This spindle carries an encoder's glass disc and turns with a motor's shaft at up to 3,000 r/min.

Measure from the floor of the bore in the motor's shaft. That bore is 7 H7 and 7 deep, with an M3 thread under its floor. Two bearings, bore 8 and width 6, lie at 11 to 17 and 18 to 24. A 27 N spring between their outer rings pushes them apart, so the spindle must hold the inner rings, 11.5 across, from outside. The outer rings end flush with them at 24, and a lip in the encoder's body stops the front one at 11.

The disc, 40 outside with an 8 bore, has its front face at 26.3, and this sets a 0.4 optical gap. A board in front of the disc comes within 11 of the axis. Another board, from 31 to 32.6, has a 9 hole. The cover's inside is at 38.5. At assembly the spindle is turned from behind to any angle and then fixed. Dry, about 90 °C. 10,000 a year.

The disc's run-out becomes an angle error, so nose and journal are turned in one chucking, from free-cutting 303 bar.

The nose is 6.99 mm, a sliding fit, and seats on the bore's floor. A 3.4 mm hole runs right through, so one long M3 screw from behind clamps the spindle at any angle. Two flats, 6 mm across and 2 mm long, take a spanner at the rear end. That end is at 34.5, which leaves room for the screw's 3 mm head under the cover.

The journal is 8 mm. A shoulder at 24 holds the rear bearing, and a 7.6 mm groove for a circlip holds the front one. The shoulder is 10.2 mm across, so it touches only the inner ring. It then widens to a 20 mm seat for the disc, which passes the detector board by 1 mm. Shoulder and seat are 2.3 mm apart. But the body's lip stops the front bearing, so the disc is placed by the 16.1 mm from the groove's front flank to the seat, less the circlip's 0.8 mm. That is the length to hold closely. A 7.9 mm pilot centres it loosely for bonding.

The model, in CadQuery:

```python
"""Encoder shaft. The spindle: a screw through it draws its nose onto the floor of the bore in the motor's shaft, at any angle.

That floor, from which the brief measures, lies at z = 106 here; z grows toward the rear.
"""

import cadquery as cq

M3_CLEAR = 3.4
ENCODER_BEARING = (8, 19, 6)
ENCODER_WAVE = dict(outside=18.6, bore=15.3, thick=0.25, high=1, free=1.6)
ENCODER_CLIP = dict(groove=7.6, slot=0.9, thick=0.8, back=1.5, lug=3.2, lug_w=2.4, gap=1.8, eye=1.2)  # DIN 471 8 x 0.8
TAIL_END_AT = 113
TAIL_BORE = 7
TAIL_FLOOR_AT = 106
ENCODER_BEARING_AT = 117
ENCODER_BEARINGS_AT = (ENCODER_BEARING_AT, ENCODER_BEARING_AT + ENCODER_BEARING[2] + ENCODER_WAVE["high"])
BODY_TOP_AT = ENCODER_BEARINGS_AT[1] + ENCODER_BEARING[2]
SPINDLE_END_AT = 140.5
SPINDLE_FLATS = 6
SPINDLE_FLATS_L = 2
DISC_HUB_D = 20
DISC_HUB_T = 1.5
CHIP_H, OPTICAL_GAP = 0.9, 0.4  # lines of 52 um in 850 nm light keep 92% of their contrast across this gap, and 71% across twice as much
DETECTOR_T = 1
DISC_AT = BODY_TOP_AT + DETECTOR_T + CHIP_H + OPTICAL_GAP


def groove(inner_r, outer_r, start, width):
    """The ring that a grooving tool takes out, from z = start on."""
    return cq.Workplane("XY", origin=(0, 0, start)).circle(outer_r).circle(inner_r).extrude(width)


JOURNAL_R, NOSE_R = ENCODER_BEARING[0] / 2 + 0.002, TAIL_BORE / 2 - 0.005  # the nose is 7 g6
ENCODER_SHAFT_CONTOUR = [(NOSE_R - 0.5, TAIL_FLOOR_AT), (NOSE_R, TAIL_FLOOR_AT + 0.8), (NOSE_R, TAIL_END_AT + 0.5), (JOURNAL_R, TAIL_END_AT + 1.5), (JOURNAL_R, BODY_TOP_AT),
                         (JOURNAL_R + 1.1, BODY_TOP_AT), (JOURNAL_R + 1.1, DISC_AT - DISC_HUB_T), (DISC_HUB_D / 2, DISC_AT - DISC_HUB_T), (DISC_HUB_D / 2, DISC_AT)]
DISC_PILOT_CONTOUR = [(JOURNAL_R - 0.35, SPINDLE_END_AT), (JOURNAL_R - 0.05, SPINDLE_END_AT - 0.3), (JOURNAL_R - 0.05, DISC_AT)]
ENCODER_CLIP_AT = ENCODER_BEARING_AT - ENCODER_CLIP["thick"]  # the wave washer holds the clip against the groove's front flank

shaft = (
    cq.Workplane("XZ")
    .polyline([(0, TAIL_FLOOR_AT), *ENCODER_SHAFT_CONTOUR, *DISC_PILOT_CONTOUR[::-1], (0, SPINDLE_END_AT)])
    .close()
    .revolve(360, (0, 0, 0), (0, 1, 0))
    .cut(groove(ENCODER_CLIP["groove"] / 2, DISC_HUB_D / 2, ENCODER_CLIP_AT, ENCODER_CLIP["slot"]))
    .faces(">Z")
    .workplane(origin=(0, 0, SPINDLE_END_AT))
    .hole(M3_CLEAR)
    .pushPoints([(-SPINDLE_FLATS, 0), (SPINDLE_FLATS, 0)])
    .rect(SPINDLE_FLATS, SPINDLE_FLATS)
    .cutBlind(-SPINDLE_FLATS_L)
)

result = shaft
```
